Two large hatches lie one behind the other in a tugger's deck. Under each side of the pair runs a support, the same left and right, which holds them flush and takes their screws.

Lengths start at the front edge of the front opening; widths are from the centreline. The openings run from 0 to 277 mm and from 325 to 602, with their side edges at 166. The hatch edges are at 165. Hatches and deck are both 4 mm thick.

M5 × 10 countersunk screws stand at 13, 264, 338 and 589 mm, all 153 out. Bulkheads, 4 mm thick, cross at 278 and 625 mm and may be notched from the top. Cables there keep 20 mm below the deck.

Each hatch weighs about 3 kg; add hand pressure. Indoors. We build 150 vehicles a year, so 300.

With hatch and deck equally thick, a strip welded to the deck's underside brings the hatch flush by itself. One strip for both openings keeps the four screws in line and lies in notches in the two bulkheads, where it is welded.

The strip runs from 157 to 179 mm out. That puts 8 mm under the hatch's edge and 13 mm under the deck for the weld. The screws lie further in, at 153, so the strip widens there only, into four pads 24 mm long that reach in to 144. The rest of the opening stays clear for hands.

The load is slight, so the screws set the thickness. An M5 × 10 passes 4 mm of hatch and has 6 mm left; 6 mm of S235 uses all of it. The part is laser cut, 628 mm long, tapped after welding and powder coated with the body.

The part in CadQuery (millimetres):

```python
"""Hatch ledge. It lies in notches of the battery bay's bulkheads, and carries one side of both large hatches.

X runs rearward from the vehicle's nose: the front edge of the front opening is at x = 559. Y runs from the centreline, and z = 0 is at half the thickness.
"""

import cadquery as cq


def both(size, about=0):
    return (about - size, about + size)


PLATE = 4
LEDGE = 6
BULKHEADS = (366, 837, 1184)
LEDGE_Y, LEDGE_PAD = (157, 179), (24, 13)  # the strip under each side of the two large hatches
HATCH_INSET = 12
HATCH = (275, 330)
HATCH_X = (697.5, 1022.5)

screws = [(u, HATCH[1] / 2 - HATCH_INSET) for x in HATCH_X for u in both(HATCH[0] / 2 - HATCH_INSET, x)]
wide, deep = LEDGE_PAD
ledge_x = (screws[0][0] - wide / 2, BULKHEADS[2] + PLATE)

ledge = (
    cq.Workplane("XY")
    .moveTo(sum(ledge_x) / 2, sum(LEDGE_Y) / 2)
    .rect(ledge_x[1] - ledge_x[0], LEDGE_Y[1] - LEDGE_Y[0])
    .extrude(LEDGE / 2, both=True)
    .pushPoints([(x, LEDGE_Y[0]) for x, _ in screws])
    .rect(wide, 2 * deep)
    .extrude(LEDGE / 2, both=True)
    .edges("|Z")
    .edges("<Y")
    .fillet(3)
    .pushPoints(screws)
    .circle(5 / 2)
    .extrude(LEDGE / 2, both=True, combine="cut")
)

result = ledge
```
